Design the ring between a toy's lower shell and its dome; it also carries the electronics. Datum: body axis, table at z = 0, front toward −y.

- Lower shell: 110 mm across at z 58.7; its lip, 107.4 mm across, rises to 61.5.
- Dome: 105 mm across, showing from z 77, skirt down to 73.5.
- Body screws, 2.2 mm, at (±35.2, −24.7) and (±20.2, 38): shell seats at z 60.5, 4.6 mm dome posts ending at 69.5. Each place passes up to 30 N.
- Two arms, 8 mm wide, swing 50° either side of straight out about (±22, 12). Keep their sweep open up to z 66.
- Circuit board: underside z 78, holes at (±27, −29) and (±27, 6).
- Speaker, 28 × 5 mm: face centre (0, 44, 94), facing back, top leaning 15.5° forward. The dome presses its rim forward through a foam seal, and a rib in the dome keeps it down.
- Leads with plugs up to 14 × 4 mm rise at the back.
- A tilting carrier must stop when its top reaches z 52 at (0, −24.5).

A ring alone would leave the board and speaker without a floor, so ring and deck are one ABS moulding. The deck is 2 mm thick with its underside at z 67.5, above the arms' sweep, and the wall below it is cut away where they swing.

Under the deck, 5 mm spacers reach the shell's seats at 60.5; above it, shallow nests centre the dome's posts. The screws therefore clamp straight through: 30 N on 14.7 mm² is 2 MPa.

The ring's foot stops at 59.2 and leaves a 0.5 mm shadow gap. Inside, it fits over the shell's lip with 0.15 mm of play a side.

Four drafted posts carry the board. A 30 × 8 mm window at the back lets the plugs through. Two cheeks and a foot hold the speaker's rim at its lean, so it drops in from above without screws; the dome's seal and rib then keep it there. A 3 mm post reaches down to z 52 and stops the carrier.

The model, in CadQuery:

```python
"""Waist band."""

import math
import cadquery as cq

WALL = 2.4  # shells
PLATE = 2  # deck, and the tilting carrier's plate
RIB = 1.4
DRAFT = 0.7
PLAY = 0.2  # on the diameter of the nests for the dome's posts
SMALL = dict(d=2.2, pilot=1.75, clear=2.5, boss=4.6)
BODY_R = 55
SEAM_Z = 58.7
SEAM_GAP = 0.5
BAND_TOP = 77
DOME_R = 52.5
LIP_R, LIP_H, LIP_PLAY = 53.7, 2.8, 0.15
DECK_Z = 67.5  # the deck's underside is the roof of the arm slots
DECK_TOP = DECK_Z + PLATE
WELL_R, WELL_FRONT = 43, -35  # radius and bearing of the front screw wells
WELL_REAR = 62
WELL_TOP = 60.5
SPACER_D = 5
NEST_H = 0.8
LEAD_WAY_Y, LEAD_WAY = 32, (30, 8)  # the deck's window
SPEAKER_Y, SPEAKER_Z, SPEAKER_TILT = 44, 94, 15.5  # it leans as the dome's wall does
SHOULDER_X, SHOULDER_Y = 22, 12
SWING = 50  # to each side of straight out
ROOT_W = 8
CRADLE_Z = 45
CAM_Y = -33
CAM_TRACK = 7
TILT_STOP, STOP_D = 7.5, 3  # a post under the deck stops an arm that is lifted by hand
MAIN_Y, MAIN_Z = -6, 78
MAIN_SCREWS = ((-27, -23), (27, -23), (-27, 12), (27, 12))
SPEAKER_D = 28
SPEAKER_H = 5
SPEAKER_GASKET = 0.6
SPEAKER_SHEET = 0.5


def polar(radius, angle, about=(0, 0)):
    return about[0] + radius * math.cos(math.radians(angle)), about[1] + radius * math.sin(math.radians(angle))


def both_sides(places):
    return [(side * x, *rest) for x, *rest in places for side in (-1, 1)]


def symmetric(half):
    """A closed outline from its right half, which runs from front to back."""
    return [*half, *[(-x, y) for x, y in reversed(half)]]


def on_main_board(at):
    """A place on the main board, in the body's plan."""
    return at[0], at[1] + MAIN_Y


def lean(height, angle=DRAFT):
    return abs(height) * math.tan(math.radians(angle))


WELLS = both_sides([polar(WELL_R, WELL_FRONT), polar(WELL_R, WELL_REAR)])
SPEAKER_FACE = cq.Plane(origin=(0, SPEAKER_Y, SPEAKER_Z), xDir=(-1, 0, 0), normal=(0, *polar(1, SPEAKER_TILT)))
FOLLOWER_Y = CAM_Y + CAM_TRACK
STOP_Z = CRADLE_Z + lean(SHOULDER_Y - FOLLOWER_Y, TILT_STOP) + PLATE / math.cos(math.radians(TILT_STOP))


def posts(places, root, tip, d, draft=DRAFT):
    """Round posts or cored holes from height root to height tip, d across at the tip."""
    cone = cq.Solid.makeCone(
        d / 2 + lean(tip - root, draft), d / 2, abs(tip - root),
        pnt=cq.Vector(0, 0, root), dir=cq.Vector(0, 0, math.copysign(1, tip - root)),
    )
    return cq.Workplane("XY").pushPoints(places).eachpoint(lambda loc: cone.moved(loc))


def holes(places, start, end, d):
    """Holes on straight core pins."""
    return cq.Workplane("XY", origin=(0, 0, start)).pushPoints(places).circle(d / 2).extrude(end - start)


def rib(at, root, tip, length, thick=RIB):
    """A drafted rib along y from height root to height tip; length and thick hold at the tip."""
    spread = 2 * lean(tip - root)
    return (
        cq.Workplane("XY", origin=(*at, root))
        .rect(thick + spread, length + spread)
        .extrude(tip - root, taper=DRAFT)
    )


def arm_slots(roof, mouth):
    """What the two arms sweep, from the slot's roof past the seam. The arms home against the lower shell's slots, not the ring's."""
    half, near, far = ROOT_W / 2 + 0.3 + lean(mouth - roof), 20, 110
    apex = (SHOULDER_X - half / math.sin(math.radians(SWING)), SHOULDER_Y)
    return (
        cq.Workplane("XY", origin=(0, 0, mouth))
        .polyline([polar(near, -SWING, apex), polar(far, -SWING, apex), polar(far, SWING, apex), polar(near, SWING, apex)])
        .close()
        .extrude(roof - mouth, taper=DRAFT)
        .faces(">Z").edges("not |Y").fillet(1.2)
        .mirror("YZ", union=True)
    )


def speaker_rest():
    """Two cheeks behind the speaker's rim and a foot under it."""
    r, rim_back = SPEAKER_D / 2 + 0.1, SPEAKER_GASKET + SPEAKER_SHEET
    rest = rib((0, SPEAKER_Y + 1), DECK_TOP, SPEAKER_Z - r + 2, 5.5)
    for side in (-1, 1):
        rest = rest.union(rib((side * (r - 0.3), SPEAKER_Y - 1.5), DECK_TOP, SPEAKER_Z + 5, 6, 2.8))
    rest = rest.cut(cq.Workplane(SPEAKER_FACE).workplane(offset=-0.1).rect(200, 200).extrude(100))
    for radius, depth in ((r, rim_back), (r - 1.4, 2 * SPEAKER_H)):
        outline = symmetric([(radius - 0.02, -0.7), (radius + lean(r, 1), r)])
        seat = (
            cq.Workplane(SPEAKER_FACE).circle(radius).extrude(-depth)
            .union(cq.Workplane(SPEAKER_FACE).polyline(outline).close().extrude(-depth))
        )
        rest = rest.cut(seat)
    return rest


foot, rebate, bore = SEAM_Z + SEAM_GAP, SEAM_Z + LIP_H + 0.3, DOME_R + 2 * LIP_PLAY
board_screws = [on_main_board(at) for at in MAIN_SCREWS]

band = (
    cq.Workplane("XZ")
    .polyline([
        (0, DECK_Z), (BODY_R - WALL - 0.1, DECK_Z), (BODY_R - WALL, rebate), (LIP_R + LIP_PLAY - 0.1, rebate), (LIP_R + LIP_PLAY, foot), (BODY_R, foot),
        (BODY_R - lean(BAND_TOP - foot), BAND_TOP), (bore, BAND_TOP), (bore - lean(BAND_TOP - DECK_TOP), DECK_TOP), (0, DECK_TOP),
    ])
    .close()
    .revolve(360, (0, 0, 0), (0, 1, 0))
    .faces(">Z").edges(cq.selectors.RadiusNthSelector(-1)).fillet(1.3)
)
band = (
    band.cut(arm_slots(DECK_Z, foot - 1))
    .union(posts(WELLS, DECK_Z, WELL_TOP, SPACER_D))
    .union(posts(WELLS, DECK_TOP, DECK_TOP + 2 * NEST_H, SMALL["boss"] + 3.2))  # nests for the dome's posts
    .cut(posts(WELLS, DECK_TOP + 2 * NEST_H, DECK_TOP, SMALL["boss"] + PLAY, draft=15))
    .cut(holes(WELLS, WELL_TOP, DECK_TOP, SMALL["clear"]))
    .union(posts([(0, FOLLOWER_Y + STOP_D / 2)], DECK_Z, STOP_Z, STOP_D))
    .union(posts(board_screws, DECK_TOP, MAIN_Z, SMALL["boss"]))
)

# Drafted pilot holes for thread-forming screws, with a lead-in.
pilot_tip = SMALL["pilot"] - 2 * lean(MAIN_Z - DECK_TOP - SMALL["d"])
band = (
    band.cut(posts(board_screws, MAIN_Z, DECK_TOP, pilot_tip))
    .cut(posts(board_screws, MAIN_Z, MAIN_Z - 0.4, SMALL["pilot"], draft=40))
)

# the lower shell's leads and their plugs come up behind the circuit board
lead_way = (
    cq.Workplane("XY", origin=(0, LEAD_WAY_Y, DECK_Z))
    .rect(*LEAD_WAY)
    .extrude(PLATE)
    .edges("|Z").fillet(2.5)
)
band = band.cut(lead_way).union(speaker_rest())

result = band
```
